This part is the body and mounting flange of a 70 mm servo motor; 20,000 are needed a year. Distances run rearward from the mounting face. The machine takes a 60 j6 pilot, 2.5 high, and four M5 screws on a 75 circle, tightened from behind; nothing may stand outside the 70 mm square. A 32 x 9 bearing sits from 5 to 14, fitted from the front, with a 1.2 mm circlip bevelled at 15° before it and a 1.5 mm O-ring round it; it takes 409 N radially and 600 N rearward. A steel stator, 63.1 across, lies from 25.5 to 118.5, with end turns 60.6 across reaching forward to 17.5. It gives off 120 W and reacts 8.95 Nm, also at 125 °C; a 3 mm dowel at 112.5, underneath, enters its groove by 1 mm. A rear shield closes the body at 136.5, with a 63.5 spigot 5.5 long and M3 screws at (±32, ±17).

Heat and torque both pass from the stator to the flange, so I make body and flange one A380 die casting, with no joint between them.

The bore is turned to 63.0, which shrinks 0.1 mm onto the stack. Hot aluminium gives back about 0.067, and the rest still grips. A 61.8 bore in front leaves a narrow shoulder for the first sheet, with a relief in its corner so that the sheet lies flat.

The bearing sits in a 39 mm boss, tied to the wall by eight 3 mm ribs. Its seat has a shoulder behind, a groove for the O-ring and one with a 15° flank, where the circlip wedges the bearing tight.

Outside, a 69 mm round carries four flats 41 wide. The reliefs between them let a key reach the flange screws, and scoops make room for their heads. There the wall is down to 1.6 mm. The flats also give the M3 threads their metal.

The model, in CadQuery:

```python
"""Housing."""

import math
import cadquery as cq

FRAME = 70
HALF = FRAME / 2
ROUND_D, FLAT_W = 69, 41  # a round with four flats; the reliefs between them let a key reach the flange bolts
FLANK, EDGE_R, ROOT_R = 1.5, 1.2, 1  # the flats' flanks: draft, edge and root
JOINT_Z = 136.5
STOCK = 0.5  # left on the castings where they are turned
FLANGE_T, FLANGE_D, FLANGE_DRAFT, FLANGE_ROOT = 6.5, 90, 1, 0.6
BOLT_CIRCLE, BOLT_HOLE = 75, 5.8
PILOT_D, PILOT_H, PILOT_EDGE = 60, 2.5, 0.7
RECESS_D, RECESS_FLOOR_D, RECESS_H = 42, 39, 2
SCOOP_R, SCOOP_END, SCOOP_SLOPE = 5, 21, 8  # room for the bolts' heads
BREAK, LEAD_IN = 0.4, 0.6
FRONT_BEARING, FRONT_Z = (15, 32, 9, 20.5, 4.8), 5  # 6002; it goes in, and comes out, from the flange's side
FRONT_END = FRONT_Z + FRONT_BEARING[2]
BORE_RING_T = 1.2
BEVEL = 15
BORE_GROOVE_D = 34.2
BORE_GROOVE_W = 1.4
RING_Z = FRONT_Z - BORE_RING_T
CREEP_GROOVE_H = 1.25  # a greased O-ring in the bearing's seat keeps the outer ring from creeping when the aluminium is hot
BOSS_D, BOSS_BORE, BOSS_END, POCKET_Z = 39, 28, 16.5, 3.5
CORE_D = (60, 62.4)  # the cored bore at its floor and its mouth
RIBS, RIB_T, RIB_END = 8, 3, 14
END_TURN_D, REGISTER_D, REGISTER_L = 61.8, 63.5, 7  # the end turns' bore leaves 0.6 a side, for the moulding stub on the plastic ring under them
RELIEF_W, RELIEF_H = 0.9, 0.2  # so that the first sheet lies flat on the shoulder
STACK_Z, STACK_L = 25.5, 93  # each stack is pressed to its height within 0.3, with a sheet more or less
STACK_END = STACK_Z + STACK_L
STATOR_D = 63
DOWEL_HOLE = 2.97
DOWEL_PROUD = 1
DOWEL_Z = STACK_END - 6
BODY_SCREW = (32, 17)
BODY_TAP = 8.5
BODY_DRILL = 10.5
CORD_GROOVE_W = 2
PITCH = {2.5: 0.45, 3: 0.5, 4: 0.7, 5: 0.8}


def tan(angle):
    return math.tan(math.radians(angle))


def polar(r, angle):
    return r * math.cos(math.radians(angle)), r * math.sin(math.radians(angle))


def corners(x, y):
    return [(x, y), (-x, y), (-x, -y), (x, -y)]


def turned(points):
    """Revolves a profile of (radius, z) about the z axis; a third number on a point is that corner's radius."""
    profile = cq.Sketch().polygon([p[:2] for p in [*points, points[0]]])
    for p in points:
        if len(p) == 3:
            corner = cq.selectors.NearestToPointSelector((p[0], p[1], 0))
            profile = profile.reset().vertices(corner).fillet(p[2])
    return cq.Workplane("XZ").placeSketch(profile.reset()).revolve(360, (0, 0, 0), (0, 1, 0))


def tapped(thread, tap, drill):
    """A blind tapped hole, from z = 0 toward -z, with its drill's point."""
    core = (thread - PITCH[thread]) / 2
    return turned([(0, 0), (thread / 2, 0), (thread / 2, -tap), (core, -tap), (core, -drill), (0, -drill - core * tan(20))])


def drilled(d, depth):
    """A plain hole, from z = 0 toward +z, with its mouth's edge broken."""
    return turned([(0, 0), (d / 2 + BREAK, 0), (d / 2, BREAK), (d / 2, depth), (0, depth)])


BOLTS = [polar(BOLT_CIRCLE / 2, 45 + 90 * k) for k in range(4)]


def off_axis(edge):
    return math.hypot(edge.Center().x, edge.Center().y)


def outline():
    """The body's section, at full length: the round, and four flats."""
    foot = FLAT_W / 2 + (HALF - 10) * tan(FLANK)
    flat = (
        cq.Workplane("XY")
        .polyline([(-foot, 10), (foot, 10), (FLAT_W / 2, HALF), (-FLAT_W / 2, HALF)])
        .close()
        .extrude(JOINT_Z)
    )
    body = cq.Workplane("XY").circle(ROUND_D / 2).extrude(JOINT_Z)
    for k in range(4):
        body = body.union(flat.rotate((0, 0, 0), (0, 0, 1), 90 * k))
    body = body.edges("|Z").filter(lambda e: off_axis(e) > HALF + 1).fillet(EDGE_R)
    return body.edges("|Z").filter(lambda e: off_axis(e) < HALF).fillet(ROOT_R)


def scoops():
    """Four pockets for screw heads, open to the side, each with a sloping rear wall."""
    inner = BOLTS[0][0] - SCOOP_R
    pocket = (
        cq.Workplane("XZ", origin=(0, FRAME, 0))
        .polyline([(inner, 0), (FRAME, 0), (FRAME, SCOOP_END + (FRAME - inner) * tan(SCOOP_SLOPE)), (inner, SCOOP_END)])
        .close()
        .extrude(FRAME - inner)
        .edges("|Z and <X and <Y")
        .fillet(SCOOP_R)
    )
    pair = [pocket, pocket.mirror("YZ")]
    return pair + [s.mirror("XZ") for s in pair]


def behind_flange(edge):
    """Whether an edge lies at the body's root on the flange."""
    c = edge.Center()
    return (FLANGE_T < c.z < FLANGE_T + 0.5
            and max(abs(c.x), abs(c.y)) < HALF - 2
            and off_axis(edge) < BOLT_CIRCLE / 2 + 2)


def creep_groove(bearing, z):
    """The O-ring's groove in the middle of a bearing's seat, as (radius, z)."""
    seat, middle = bearing[1] / 2, z + bearing[2] / 2
    return [(r, middle + side * CORD_GROOVE_W / 2) for r, side in ((seat, -1), (seat + CREEP_GROOVE_H, -1), (seat + CREEP_GROOVE_H, 1), (seat, 1))]


def bevel(r):
    """The z of the circlip's bevel, and of its groove's flank, at this radius."""
    return RING_Z + (r - FRONT_BEARING[1] / 2) * tan(BEVEL)


flange = (
    cq.Workplane("XZ")
    .polyline([(-HALF, 0), (HALF, 0), (HALF, FLANGE_T), (0, FLANGE_T + HALF * tan(FLANGE_DRAFT)), (-HALF, FLANGE_T)])
    .close()
    .extrude(HALF, both=True)
    .intersect(cq.Workplane("XY").circle(FLANGE_D / 2).extrude(2 * FLANGE_T).edges("<Z").chamfer(LEAD_IN))
)
pilot = cq.Workplane("XY").circle(PILOT_D / 2).extrude(-PILOT_H).edges("<Z").chamfer(PILOT_EDGE)
rib = (
    cq.Workplane("XY", origin=(0, 0, POCKET_Z - 1))
    .center((BOSS_D + CORE_D[0]) / 4, 0)
    .rect((CORE_D[0] - BOSS_D) / 2 + 4, RIB_T)
    .extrude(RIB_END - POCKET_Z + 1, taper=2.8)
)

housing = outline()
for scoop in scoops():
    housing = housing.cut(scoop)
housing = housing.union(flange)
housing = housing.edges().filter(behind_flange).fillet(FLANGE_ROOT)
housing = housing.union(pilot)

# The core from the rear leaves the bearing's boss standing in a ribbed pocket
housing = housing.cut(turned([
    (0, BOSS_END), (BOSS_D / 2, BOSS_END, 0.8), (BOSS_D / 2 + 0.7, POCKET_Z, 1.5),
    (CORE_D[0] / 2, POCKET_Z, 1.5), (CORE_D[1] / 2, JOINT_Z + STOCK), (0, JOINT_Z + STOCK)]))
for k in range(RIBS):
    housing = housing.union(rib.rotate((0, 0, 0), (0, 0, 1), 360 / RIBS * k))

seat, groove = FRONT_BEARING[1] / 2, BORE_GROOVE_D / 2
floor, bore, register = RECESS_H - PILOT_H, STATOR_D / 2, JOINT_Z - REGISTER_L

# From the rear, in one chucking: room for the end turns, the stator's bore and shoulder, and the shield's register
housing = housing.cut(turned([
    (0, BOSS_END), (END_TURN_D / 2, BOSS_END), (END_TURN_D / 2, STACK_Z), (bore + RELIEF_H, STACK_Z),
    (bore + RELIEF_H, STACK_Z + RELIEF_W), (bore, STACK_Z + RELIEF_W), (bore, register - 1), (REGISTER_D / 2, register),
    (REGISTER_D / 2, JOINT_Z - 1), (REGISTER_D / 2 + BREAK, JOINT_Z), (0, JOINT_Z)]))

# From the front, held in the stator's bore: recess, and the bearing's seat with its two grooves
housing = housing.cut(turned([
    (0, -PILOT_H), (RECESS_D / 2, -PILOT_H), (RECESS_FLOOR_D / 2, floor),
    (seat + BREAK, floor), (seat, floor + BREAK), (seat, RING_Z), (groove, bevel(groove)),
    (groove, RING_Z + BORE_GROOVE_W), (seat, RING_Z + BORE_GROOVE_W),
    *creep_groove(FRONT_BEARING, FRONT_Z),
    (seat, FRONT_END), (BOSS_BORE / 2, FRONT_END), (BOSS_BORE / 2, BOSS_END), (0, BOSS_END)]))

dowel_hole = drilled(DOWEL_HOLE, HALF - bore + DOWEL_PROUD)
housing = housing.cut(dowel_hole.rotate((0, 0, 0), (1, 0, 0), -90).translate((0, -HALF, DOWEL_Z)))

bolt_hole = drilled(BOLT_HOLE, FLANGE_T + 1)
for x, y in BOLTS:
    housing = housing.cut(bolt_hole.translate((x, y, 0)))

screw_hole = tapped(3, BODY_TAP, BODY_DRILL)
for x, y in corners(*BODY_SCREW):
    housing = housing.cut(screw_hole.translate((x, y, JOINT_Z)))

result = housing
```
